- Keeps rain out of an aircraft's electronics housing where a lead passes from the wall to an accessory coupling.
- Datum: the middle of the opening.
- The wall has a window of 19.6 × 33.6 mm, in a flat recess of 26.2 × 40.2 mm with 2 mm corners.
- A flat metal plate closes the recess and leaves 2.0 mm between its face and the recess's floor.
- Four screw heads, 5.7 mm across, stand inside the window at (±6, ±13) and must stay free.
- The plate's few screws are some way off, so the seal must not push hard.
- Rain and dust, -10 to 40 °C; opened now and then for service.
- 120 a year.

The plate is thin and its screws are distant, so a hard seal would bow it. Soft closed-cell foam needs little force. I take 3 mm sheet: in the 2.0 mm gap it is squeezed by a third, which also takes up any unevenness of wall and plate.

The opening is the wall's own, 19.6 × 33.6 mm, so the screw heads at (±6, ±13) keep 0.95 mm to the foam. The band is 3 mm wide all round. That makes the outside 25.6 × 39.6 mm and leaves 0.3 mm a side in the recess, so it drops in without buckling. Its outer corners have the recess's 2 mm radius.

A laser cuts it from sheet. At 120 a year a cutting die would save little, and the shape can change with a file.

The part in CadQuery (millimetres):

```python
"""Coupling gasket."""

import cadquery as cq

GASKET_T = 3
WINDOW_GASKET_W = 3
COUPLING_SCREW = (6, 13)
COUPLING_WINDOW = tuple(half + 3.8 for half in COUPLING_SCREW)

width, height = (2 * half for half in COUPLING_WINDOW)

window = cq.Workplane("XY").rect(width, height).extrude(GASKET_T)

result = (
    cq.Workplane("XY")
    .rect(width + 2 * WINDOW_GASKET_W, height + 2 * WINDOW_GASKET_W)
    .extrude(GASKET_T)
    .edges("|Z")
    .fillet(2)
    .cut(window)
)
```
